While a clerk changes the rubber, something must hold the stamp's yoke part-way down against a 14 N spring. Design the lever for it, worked by a thumb or finger from behind. All sizes are from its pivot, a 4 mm pin on the side plate.

The yoke's leg runs 1 to 3 mm outside that plate, and its straight rear edge passes 8 mm in front of the pivot. In the holding position a notch in this edge has its lower side 12.1 mm below the pivot and its floor 12.9 mm in front; it opens upward for 9 mm, then slopes out. A curved washer fills the first 0.7 mm outside the plate.

A fixed tab, 7.2 to 8.7 mm behind the pivot and 3 to 7 mm below it, is there to limit the swing both ways. 12,000 a year.

The lever works in the plane of the yoke's leg, so a flat blank is enough: 2 mm DC01, pierced and blanked, then nickel-plated. Against the washer it overlaps the leg's thickness by 1.7 mm.

Three arms leave a 4.5 mm radius boss with a 4.2 mm bore. The nose is 15 mm long with a 1.5 mm tip radius. Free, it hangs 15° forward of plumb and clears the leg by 2.6 mm. Swung 30° further, it reaches 4.1 mm into the notch.

The notch then pushes up on the nose 10.6 mm in front of the pivot. This turns the lever further in, so the spring itself keeps it locked.

The heel, 11 mm long, and the thumb piece, 14 mm long, lie below and above the fixed tab, which stops one at each end of the swing. The thumb piece ends in a 3 mm radius for the finger.

CAD program (OpenSCAD, mm):

```openscad
// Lock lever. The nose swings into the yoke's notch. The frame's stop lies between heel and thumb piece, and ends both ways.

$fn = 96;

PLAY = 0.2; // of pins in punched holes and slots
PIN_D = 4;
LOCK_T = 2;
LOCK_BOSS = 4.5;
NOSE_L = 15;
NOSE_R = 1.5;
NOSE_ANGLE = -105;
LEVER_ARMS = [[NOSE_ANGLE, NOSE_L, NOSE_R], [-55, 11, 1.5], [36.5, 14, 3]]; // nose, heel and thumb piece: angle, length, tip radius

// Each arm's flanks are tangent to the boss and to its tip; neighbouring flanks meet in a corner
module outline() {
    for (arm = LEVER_ARMS)
        hull() {
            circle(r = LOCK_BOSS);
            rotate(arm[0]) translate([arm[1], 0]) circle(r = arm[2]);
        }
}

module lever() {
    linear_extrude(LOCK_T)
        difference() {
            // The two corners between the arms
            offset(r = -1.5) offset(delta = 1.5) outline();

            circle(d = PIN_D + PLAY);
        }
}

lever();
```
